Fine strands must not catch on their way into our connector's clamp. This part leads them in, stops the jacket, and shuts the metal contact into the housing. x = 0 is the contact's rear end, on the housing's axis, positive toward the cable; mm.

- Contact: a trough of inside radius 2.45, floor 3.75 below the axis, with walls 4.9 apart reaching 5.15 above it. Nothing may reach further forward than x -2.7, where the clamp's pivot begins. The contact can push rearward with 80 N.
- Housing: bore 12.3, with two barbs 0.25 high, each a quarter turn wide, their 45 degree catching faces starting at x 2.3. The part enters from the rear.
- Cable seal: slides on from the rear over a 9.8 spigot, x 3.7 to 6.2, and seals on it and in the bore.
- Cable: jacket 5.5 to 7.5, stopping near x 2.6; a 3.9 gauge must pass on.

-40 to +85 °C, 1,000,000 a year.

I shape this as a funnel with a flange. The funnel narrows from the jacket's 7.8 bore to 4.4 wide at the contact's rear end. Its roof runs on forward from there, sloping down at about 26 degrees, and steers the strands under the clamp. Its floor ends 0.2 above the trough's, so the strands pass over the contact's cut edge instead of into it.

Above the wire a ramp 4.7 wide reaches 2.5 mm in between the contact's walls, which keys the two together. The flange fills the bore and backs the contact. Its rear edge slopes at 45 degrees to match the barbs and ends 0.2 short of them.

Behind it the 9.8 spigot carries the seal. The part has no undercut, so a plain two-part injection mould in PA6 V0 makes it, and one core pin forms the whole funnel. The flange has a flat underneath for the gate, which keeps the scar off the sealing surfaces.

The part in CadQuery (millimetres):

```python
"""Wire guide. Here the contact's rear end, the brief's x = 0, lies at x = 23.3."""

from math import radians, tan
import cadquery as cq

DRAFT = 0.6
SLOPE = tan(radians(DRAFT))
PLAY = 0.1
CHAMBER_X = 4.6
CHAMBER_R = 5.95
EXIT_R = 3.9
BAND_T = 0.4
BAND_R = 2.05
CONTACT_END = 23.3
TROUGH_R = BAND_R + BAND_T
INSIDE_Y = TROUGH_R - PLAY
GUIDE_END, SPIGOT_R, SPIGOT_END, RAMP_TOP = 27, 4.9, 29.5, 3.6
FUNNEL = [(20.8, 2.05, -3.55, 0.55), (CONTACT_END, 2.2, -3.55, 1.75), (25.3, 2.7, -3.6, 2.75)]  # x, half width, floor, roof
JACKET_X, FLANGE_END, GATE_FLAT = 25.9, 25.4, 5.7
SKIRT_R = 5.6


def turned(points):
    return cq.Workplane("XY").polyline(points).close().revolve(360, (0, 0, 0), (1, 0, 0))


def barrel_r(x):
    return CHAMBER_R + (x - CHAMBER_X) * SLOPE


def funnel():
    """Its roof leads the strands down at 26 degrees and under the clamp's tip; its floor and sides cover the contact's end."""
    sections = [
        cq.Workplane("YZ", origin=(x, 0, (floor + roof) / 2))
        .ellipse((roof - floor) / 2, half, rotation_angle=90)
        .val()
        for x, half, floor, roof in [*FUNNEL, (JACKET_X, EXIT_R - 0.2, PLAY - EXIT_R, EXIT_R - PLAY)]
    ]
    way = cq.Workplane(obj=cq.Solid.makeLoft(sections, True))
    return way.union(turned([(JACKET_X, 0), (JACKET_X, EXIT_R), (SPIGOT_END, EXIT_R + 0.3), (SPIGOT_END, 0)]))


def guide_outside():
    rim, lead_in = barrel_r(FLANGE_END), CONTACT_END + 0.6
    guide = turned([(CONTACT_END, 0), (CONTACT_END, rim - 0.3), (lead_in, barrel_r(lead_in)), (FLANGE_END, rim), (FLANGE_END + rim - SKIRT_R, SKIRT_R),
                    (GUIDE_END, SKIRT_R - 0.03), (GUIDE_END, SPIGOT_R), (SPIGOT_END, SPIGOT_R - 0.03), (SPIGOT_END, 0)])
    # the ramp reaches in between the contact's walls and keys the guide
    ramp = (
        cq.Workplane("ZY", origin=(CONTACT_END, 0, 0))
        .rect(RAMP_TOP, 2 * INSIDE_Y, centered=(False, True))
        .extrude(CONTACT_END - FUNNEL[0][0], taper=DRAFT)
    )
    # a flat keeps the gate's scar off the seal's seat
    below = cq.Workplane("XY").workplane(offset=-GATE_FLAT).rect(100, 100).extrude(-10)
    return guide.union(ramp).cut(below)


result = guide_outside().cut(funnel())
```
